Design the shaft that turns the belt pulley of a linear axis; three are needed a year. Take the pulley's middle as zero and the motor's side as positive. Two 698 ball bearings (8 x 19 x 6 mm) have their inner faces at -22 and +22. The pulley has a 10 mm bore with a 3 mm keyway and is 21 mm wide. Its 6 mm hub on the negative side has an M3 set screw at -13.5, 90 degrees anticlockwise from the keyway as seen from the motor's side. A jaw coupling grips from +37 to +48, with an 8 mm bore and a 2 mm keyway. The pulley is already in its housing when the shaft is pushed in from the motor's side through a 19 mm hole. The belt pulls with 540 N and the peak torque is 3.4 N m, both ways. The pulley mustn't creep sideways. Indoor air, no seals.

Belt pull is the main load. With the bearings' middles 50 mm apart, 540 N bends the shaft by 270 x 25 = 6,750 N mm. Even on an 8.2 mm core, what a 1.8 mm keyseat leaves of 10 mm, that is about 125 MPa. I turn it from stainless 303, which cuts well and needs no plating on its fits.

A 13 mm collar from +10.5 to +20 stops the pulley, and still passes the 19 mm hole. The set screw bears on a flat 0.6 mm deep and holds the pulley there, while a 3 x 16 mm key carries the torque.

The journals are 8.008 mm for a light press in the bearings. Beyond the motor-side bearing the shaft drops to 7.98 mm, so bearing and coupling slide on freely. A 2 x 8 mm keyseat serves the coupling.

CAD program (build123d, mm):

```python
"""Drive shaft."""

from collections import namedtuple
from build123d import *

PULLEY_W = 21
PULLEY_HUB_W = 6
PULLEY_SCREW_AT = -(PULLEY_W + PULLEY_HUB_W) / 2
JOURNAL = 8
BEARING_W = 6
BEARING_AT = 22
JOURNAL_PRESS = 0.008
SHAFT_D, SHAFT_END, FLAT_DEPTH, FLAT_W, FIT = 10, 48, 0.6, 6, 0.02
COLLAR_D, COLLAR_END = 13, 20  # the pulley lies against it
Key = namedtuple("Key", "w length shaft hub")  # DIN 6885 A: the square section, the length, and the keyways' depths
PULLEY_KEY, COUPLING_KEY = Key(3, 16, 1.8, 1.4), Key(2, 8, 1.2, 1)
COUPLING_KEY_AT = 5.5
LEAD_IN = 0.4


def half_section(*points):
    """The section of a turned piece from (radius, z) corners; (radius, z, R) is reached by an arc."""
    with BuildSketch(Plane.XZ) as section:
        with BuildLine():
            for a, b in zip(points, points[1:] + points[:1]):
                RadiusArc(a[:2], b[:2], b[2]) if len(b) == 3 else Line(a[:2], b[:2])
        make_face()
    return section.sketch


def make_key(key):
    """Lies along z; its back is on x = 0 and its top toward -x."""
    with BuildPart() as piece:
        with BuildSketch(Plane.YZ):
            SlotOverall(key.length, key.w, rotation=90)
        extrude(amount=-key.w)
    return piece.part


def key_place(key, d, z):
    return Pos(key.shaft - d / 2, 0, z)


def shaft_profile(end):
    """(radius, z) from the far journal to the end at +z."""
    r, seat, far = (JOURNAL + JOURNAL_PRESS) / 2, (SHAFT_D - FIT) / 2, BEARING_AT + BEARING_W
    points = [(r - LEAD_IN, -far), (r, LEAD_IN - far), (r, -BEARING_AT), (seat - LEAD_IN, -BEARING_AT), (seat, LEAD_IN - BEARING_AT), (seat, PULLEY_W / 2),
              (COLLAR_D / 2, PULLEY_W / 2), (COLLAR_D / 2, COLLAR_END), (seat, COLLAR_END), (seat, BEARING_AT), (r, BEARING_AT)]
    if end > far:
        points.append((r, far + 1))
        r = (JOURNAL - FIT) / 2
        points.append((r, far + 2))
    return points + [(r, end - LEAD_IN), (r - LEAD_IN, end)]


DRIVE_KEYS = [(PULLEY_KEY, SHAFT_D, 0), (COUPLING_KEY, JOURNAL, SHAFT_END - COUPLING_KEY_AT)]  # key, the shaft's diameter there, z
end = SHAFT_END
keys = DRIVE_KEYS

with BuildPart() as shaft:
    revolve(half_section((0, -BEARING_AT - BEARING_W), *shaft_profile(end), (0, end)), Axis.Z)
    with Locations((0, FLAT_DEPTH - SHAFT_D / 2, PULLEY_SCREW_AT)):
        Box(SHAFT_D, SHAFT_D, FLAT_W, align=(Align.CENTER, Align.MAX, Align.CENTER), mode=Mode.SUBTRACT)
    for key, d, z in keys:
        add(key_place(key, d, z) * make_key(key), mode=Mode.SUBTRACT)

result = shaft.part
```
